The front of a tracked vehicle's gearbox has two windows through which the steering cranks reach in; one cover must close both and carry the cranks' spindles. Let the datum be the case's front face, at its middle and at spindle height. The face is 254 mm wide and runs from 34 mm below to 71 mm above. The windows, each 46 mm wide, are centred 76 mm to each side and reach from 20 mm below to 60 mm above. The spindles turn at ±76 mm in sleeves of 30 mm outside diameter. M8 threads, which run through into the oil, lie at ±113 mm, 18 mm below and 54 mm above, and 6 mm dowels at ±113 mm, 18 mm above. Each crank pushes its spindle sideways with 2.1 kN, 53 mm behind the joint. Outside, levers turn 38 mm ahead of the face, and each needs a fixed rest, the side of a 16 mm screw head, at ±92 mm, 36 mm above. Oil must stay in; 200 a year.

Two spindles, two lever rests and an oil-tight plate in one piece call for a casting. Grey iron, sand-cast, suits 200 a year and is stiff under the cranks' push.

The plate measures 252 × 99 mm and is about 9 mm thick. At each spindle stands a boss, 46 mm wide at its root, with a 30 mm bore. The boss ends 31 mm from the joint, clear of the levers. That length matters, because the push tilts the sleeve: 2.1 kN × 68.5 mm = 144 N·m, which gives 6 × 144,000 / (30 × 31²) = 30 MPa at the ends of the bore. The push itself adds 2.1 kN / (30 × 31) = 2.3 MPa, so the inner end bears 32 MPa.

The lever rests are bosses of the same height with M10 threads, 15 mm deep, for stop screws. The levers meet the sides of the screws' heads. Webs 8 mm wide join the bosses across the cover. A hollow rib runs up the middle.

Holes of 6.1 mm fit over the case's dowels, so the spindles return to their place after a repair. The bolts' seats are spot-faced at 16.4 mm. A 0.5 mm gasket seals the joint, and sealing threadlocker shuts the bolts' threads.

The model, in build123d:

```python
"""Steering cover."""

import math
from build123d import *

BOTH = (-1, 1)
DRAFT = 1.1


def polar(radius, angle, start=(0, 0)):
    return start[0] + radius * math.cos(math.radians(angle)), start[1] + radius * math.sin(math.radians(angle))


MODULE = 3
FINAL_MODULE = 4
REDUCTION, FINAL = (20, 58), (15, 45)
LAY = polar(FINAL_MODULE * sum(FINAL) / 2, 53)
STEER = polar(MODULE * sum(REDUCTION) / 2, 73, LAY)
COLLAR_Y = (88, 96)
FRONT_BOLTS = [(y, z) for y in (-113, 113) for z in (210, 282)]
FRONT_DOWELS = [(-113, 246), (113, 246)]
STOP_HEAD = 16
CRANK_R = 20
FREE_PLAY = 1
FOLLOWER_D = 22
SPINDLE_Y, SPINDLE_Z = COLLAR_Y[0] - FREE_PLAY - FOLLOWER_D / 2, STEER[1] + CRANK_R
SPINDLE_BOSS_H = 31
FRONT_BOSS_H = 16.4
SLEEVE_D = 30
LEVER_STOPS = [(s * (SPINDLE_Y + STOP_HEAD), 264) for s in BOTH]  # high enough for each lever to swing up 35 degrees


def outline(points):
    """A face through (u, v[, r]): r > 0 rounds that corner, r < 0 reaches it by an arc that turns left."""
    at, edges, ends = [Vector(p[0], p[1]) for p in points], [], []
    for k, p in enumerate(points):
        r = p[2] if len(p) > 2 else 0
        back, on = (at[k - 1] - at[k]).normalized(), (at[(k + 1) % len(at)] - at[k]).normalized()
        half = math.radians(back.get_angle(on)) / 2
        cut = r / math.tan(half) if r > 0 else 0
        ends.append((at[k] + back * cut, at[k] + (back + on).normalized() * (r / math.sin(half) - r) if r > 0 else None, at[k] + on * cut, r))
    for k, (first, middle, last, r) in enumerate(ends):
        before = ends[k - 1][2]
        chord = first - before
        if r < 0:
            rise = -r - math.sqrt(r * r - chord.length**2 / 4)
            edges.append(Edge.make_three_point_arc(before, (before + first) / 2 + Vector(chord.Y, -chord.X).normalized() * rise, first))
        else:
            edges.append(Edge.make_line(before, first))
        if r > 0:
            edges.append(Edge.make_three_point_arc(first, middle, last))
    face = Face(Wire(edges))
    return face if face.normal_at().Z > 0 else -face


def panel(u0, u1, v0, v1, r=0):
    return [(u0, v0, r), (u1, v0, r), (u1, v1, r), (u0, v1, r)]


def drafted(shape, height, plane=Plane.XY, edge=0, draft=DRAFT, mode=Mode.ADD):
    """A cast pad that narrows away from its plane, with its far edge rounded."""
    face = outline(shape) if isinstance(shape, list) else shape
    solid = Solid.extrude_taper(face, (0, 0, height), draft)
    if edge:
        solid = solid.fillet(edge, solid.faces().sort_by(Axis.Z)[-1].edges())
    add(plane * solid, mode=mode)


def bosses(points, d, height, plane=Plane.XY, draft=2, mode=Mode.ADD):
    add([plane * Pos(*p) * Solid.make_cone(d / 2, d / 2 - height * math.tan(math.radians(draft)), height) for p in points], mode=mode)


def holes(points, d, depth, plane=Plane.XY):
    """Holes from the plane, against its normal."""
    add([plane * Pos(*p, -depth) * Solid.make_cylinder(d / 2, depth) for p in points], mode=Mode.SUBTRACT)


def tapped(points, d, pitch, depth, plane):
    holes(points, d, depth, plane)
    holes(points, d - pitch, depth + 2 * pitch, plane)


def steering_cover_room():
    with BuildPart() as room:
        drafted(panel(-10, 10, 216, 272, 8), 38, Plane.XY.offset(-3), 4, 2)
    return room.part


SPINDLES = [(s * SPINDLE_Y, SPINDLE_Z) for s in BOTH]


def steering_cover_casting():
    """z runs forward from the joint face; y runs up, with the spindles at y = 227.7."""
    face = Plane.XY.offset(8)
    with BuildPart() as casting:
        drafted(panel(-126, 126, 197, 296, 14), 12, Plane.XY.offset(-3), 3)
        drafted([(-100, 226, 8), (100, 226, 8), (100, 290, 26), (-100, 290, 26)], 10, face, 4)
        drafted([(-91, 240, 6), (91, 240, 6), (91, 275, 12), (-91, 275, 12)], 9, face.offset(2), draft=-5, mode=Mode.SUBTRACT)
        drafted(panel(-17, 17, 208, 280, 15), 40, face, 12, 2)
        bosses(FRONT_BOLTS, 21, FRONT_BOSS_H - 6, face)
        for places, d in ((SPINDLES, 46), (LEVER_STOPS, 24)):
            bosses(places, d, SPINDLE_BOSS_H - 6, face)
            y, z = places[1]
            drafted(panel(-y, y, z - 4, z + 4, 3.5), 16, face, 2, 3)
        add(steering_cover_room(), mode=Mode.SUBTRACT)
    return casting.part


top = Plane.XY.offset(SPINDLE_BOSS_H)
with BuildPart() as piece:
    add(steering_cover_casting())
    split(bisect_by=Plane.XY)
    holes(FRONT_BOLTS, 9, 30, Plane.XY.offset(30))
    holes(FRONT_BOLTS, 22, 10, Plane.XY.offset(FRONT_BOSS_H + 10))
    holes(SPINDLES, 110, 5, top.offset(5))
    holes(SPINDLES, SLEEVE_D, SPINDLE_BOSS_H, top)
    tapped(LEVER_STOPS, 10, 1.5, 15, top)
    holes(FRONT_DOWELS, 6.1, 6.2, Plane.XY.offset(6.2))

result = piece.part
```
